In a vane pump this plate closes one side of the cam ring and passes the oil on. Depths run from its running face, angles from the middle of an inlet zone.

- Ring: 114.25 mm across; cam radius 40.5 to 45. Oil enters over 54° at 0° and 180°, from the rim, and leaves over 54° at 90° and 270°.
- Rotor: twelve vanes; passages at radius 33.5 need outlet pressure. It may turn either way.
- Casting: bore 114.35 to a shoulder at depth 25, outlet gallery of radius 52 to depth 38, then a 72.25 bore from depth 40 to beyond 55.
- The gallery holds 172 bar; the rim and the hub's far end see inlet pressure.
- Two 6 mm pins at 90° and 270°, and M5 screws at 45° to them, all at radius 51.
- A 31 mm shaft passes through. Leakage round it must drain to the inlet.

The gallery pressure pushes this plate toward the ring with up to 106 kN, so it needs a strong iron that also runs well against a rotor. Ductile iron GJS-600 is sand cast with hub and suction cut-outs, then machined, and the running face is lapped.

Two kidney ports, 7.5 mm wide, go right through to the gallery. Between them and the suction cut-outs 36° stays closed. Tapered notches, one for each hand of rotation, take 5° of that. The 31° left is still more than the 30° between vanes.

A groove 3 mm wide and 1.5 deep at radius 33.5 joins the kidneys and feeds the rotor's passages.

Behind the 20 mm rim a 4.5 mm step carries a square seal, squeezed radially, so the plate can keep 0.5 mm of end play. The hub, 72.15 mm across, has a groove for an O-ring and backup ring. A 3 mm drilling drains the 32 mm bore into a suction cut-out.

The part in OpenSCAD (millimetres):

```openscad
// Front outlet plate.

$fn = 192;
eps = 0.01;

PLAY = 0.1;  // cartridges in their bores

// cam ring
d = 114.25;
width = 45;
minor = 40.5;
major = 45;

// plates
inlet_t = 25;
outlet_l = 48.4;
rim = 20;
hub_d = 72.15;
bore = 32;
port_r = 37.5;
feed_w = 3;

// rotor
feed_r = 33.5;

bolt_r = 51;
screw = 5;
tap_drill = 4.2;
pin = 6;
pin_l = 85;

RAMP = 54;
ROTOR_GAP = 0.5;
DRAIN_D = 3;
SUCTION_CORNER = 4.5;
FEED_DEPTH = 1.5;
BLEED_R = 1.5;
BLEED_ANGLE = 5;
PIN_GRIP = 0.01;
PIN_OUT = 5;
GROOVE_DEPTH = 2.3;
GROOVE_W = 4;
BACKUP_T = 1.4;
HUB_LAND = 2.5;
RIM_GLAND = 3;
STEP_H = 4.5;

function polar(r, angle) = [r * cos(angle), r * sin(angle)];

module sink(d, depth) {
    translate([0, 0, -depth]) cylinder(d = d, h = depth + eps);
}

module pin_places() {
    for (angle = [90, 270]) rotate(angle) translate([bolt_r, 0, 0]) children();
}

// The plates have four holes, so that ring, rotor and vanes can be turned over for the other hand of rotation.
module screw_places() {
    for (angle = [-45 : 90 : 225]) rotate(angle) translate([bolt_r, 0, 0]) children();
}

module suction_port() {
    offset(r = SUCTION_CORNER) offset(delta = -SUCTION_CORNER)
        difference() {
            polygon([[0, 0], polar(d * 0.6, -RAMP / 2), polar(d * 0.6, RAMP / 2)]);
            circle(port_r);
        }
}

// Radius, width and half angle of a delivery kidney.
delivery_r = (port_r + major) / 2;
delivery_w = major - port_r;
delivery_half = RAMP / 2 - asin(delivery_w / 2 / delivery_r);

module delivery_port() {
    n = 48;
    from = 90 - delivery_half;
    to = 90 + delivery_half;
    polygon(concat(
        [for (i = [0 : n]) polar(delivery_r + delivery_w / 2, from + (to - from) * i / n)],
        [for (i = [1 : n - 1]) polar(delivery_r, to) + polar(delivery_w / 2, to + 180 * i / n)],
        [for (i = [0 : n]) polar(delivery_r - delivery_w / 2, to - (to - from) * i / n)],
        [for (i = [1 : n - 1]) polar(delivery_r, from) + polar(delivery_w / 2, from + 180 + 180 * i / n)]
    ));
}

module feed_groove() {
    difference() {
        union() {
            hull() for (y = [-delivery_r, delivery_r]) translate([0, y]) circle(d = feed_w);
            circle(feed_r + feed_w / 2);
        }
        circle(feed_r - feed_w / 2);
    }
}

module cut_down(depth) {
    translate([0, 0, -depth]) linear_extrude(depth + eps) children();
}

// In a running face: suction cut-outs, delivery kidneys, and the groove that leads their pressure to the vane inserts.
module porting(suction_depth, delivery_depth) {
    for (angle = [0, 180]) rotate(angle) {
        cut_down(suction_depth) suction_port();
        cut_down(delivery_depth) delivery_port();
    }
    cut_down(FEED_DEPTH) feed_groove();
}

// Tapered notches that open a delivery port gently, one for each hand of rotation.
module bleed_notches() {
    r = (minor + major - ROTOR_GAP) / 2;
    edge = 90 - RAMP / 2;
    for (turn = [0, 180], hand = [1, -1]) {
        start = concat(polar(r, hand * (edge - BLEED_ANGLE)), [BLEED_R]);
        end = concat(polar(r, hand * (edge + BLEED_ANGLE)), [0]);
        way = end - start;
        rotate(turn) translate(start)
            rotate([0, acos(way[2] / norm(way)), atan2(way[1], way[0])])
                cylinder(r = BLEED_R, h = norm(way));
    }
}

// (r, z) from the hub's end to the running face.
hub = hub_d / 2;
seal = (d + PLAY) / 2 - RIM_GLAND;
step = -rim - STEP_H;
outlet_profile = [
    [hub - 0.6, -outlet_l], [hub, -outlet_l + 1], [hub, step],
    [seal - 0.5, step], [seal, step + 0.8], [seal, -rim],
    [d / 2, -rim], [d / 2, 0]
];

pin_depth = pin_l - width - inlet_t - PIN_OUT;

module flat_ring(d, outside, width) {
    difference() {
        cylinder(d = outside, h = width);
        translate([0, 0, -eps]) cylinder(d = d, h = width + 2 * eps);
    }
}

difference() {
    rotate_extrude()
        polygon(concat([[bore / 2, -outlet_l]], outlet_profile, [[bore / 2, 0]]));
    translate([0, 0, HUB_LAND - outlet_l])
        flat_ring(hub_d - 2 * GROOVE_DEPTH, d, GROOVE_W + BACKUP_T);
    porting(rim / 2, rim + STEP_H + eps);
    bleed_notches();
    // From this suction cut-out a drilling to the bore keeps the hub's far end at inlet pressure.
    translate([port_r + 1, 0, -rim / 3]) rotate([0, 90, 0]) sink(DRAIN_D, port_r);
    pin_places() sink(pin - PIN_GRIP, pin_depth + 1);
    screw_places() {
        sink(screw, 2 * screw);
        sink(tap_drill, 2 * screw + 3);
    }
}
```
